Inside a robot's arm, a coiled spring guard protects the cables where they turn into a joint. This part ties the guard down so that it cannot lift or creep along.

The guard is Ø24 outside and lies on a flat cast rib, its centre 12 mm above the rib's face. Two collars, Ø27, stand round the guard with 12 mm between them, centred on the rib. The rib is 10.5 mm wide along the guard, and its milled face is 54 mm long across it. It has two M3 threads, 7 deep, 20 mm to each side of the guard's centre. A cover closes the space 26.5 mm above the rib.

The joint's movement tugs lightly at the guard, many times a shift. Each arm has two such places, so make 240 a year.

I bend the strap from 1 mm DC01 sheet, laser-cut and zinc plated. A simple saddle is enough, as the pull is light.

The arch follows the guard: a half circle of 12 mm inside radius on straight legs 12 mm high. Its top is 25 mm above the rib, which leaves 1.5 mm under the cover.

The rib does the second job. The guard's two collars reach 1.5 mm below its face and meet its sides after 0.75 mm, so they stop the guard from creeping and the strap need not crush the coils. At 10 mm wide, the strap sits between the collars with 1 mm free on each side, and only has to hold them down.

The feet reach 25 mm from the centre, inside the 54 mm face. Their Ø3.4 holes lie at 20 mm, which leaves over 3 mm between an M3 cap head and the upright leg, and 3.3 mm of metal to the foot's end.

The model, in CadQuery:

```python
"""Cable strap."""

import cadquery as cq

CLEAR = {2: 2.4, 2.5: 2.9, 3: 3.4, 4: 4.5, 5: 5.5, 6: 6.6, 10: 11}
GUARD_D = 24
STRAP_SCREWS = 40
STRAP_THICK = 1

STRAP_WIDTH, STRAP_HALF = 10, 25

t, r = STRAP_THICK, GUARD_D / 2
strap = (
    cq.Workplane("XZ")
    .moveTo(STRAP_HALF, 0)
    .lineTo(r + 2 * t, 0)
    .tangentArcPoint((r, 2 * t), relative=False)
    .lineTo(r, r)
    .threePointArc((0, 2 * r), (-r, r))
    .lineTo(-r, 2 * t)
    .tangentArcPoint((-r - 2 * t, 0), relative=False)
    .lineTo(-STRAP_HALF, 0)
    .lineTo(-STRAP_HALF, t)
    .lineTo(-r - 2 * t, t)
    .tangentArcPoint((-r - t, 2 * t), relative=False)
    .lineTo(-r - t, r)
    .threePointArc((0, 2 * r + t), (r + t, r))
    .lineTo(r + t, 2 * t)
    .tangentArcPoint((r + 2 * t, t), relative=False)
    .lineTo(STRAP_HALF, t)
    .close()
    .extrude(STRAP_WIDTH / 2, both=True)
)

screws = (
    cq.Workplane("XY")
    .pushPoints([(-STRAP_SCREWS / 2, 0), (STRAP_SCREWS / 2, 0)])
    .circle(CLEAR[3] / 2)
    .extrude(2 * t, both=True)
)

result = strap.cut(screws)
```
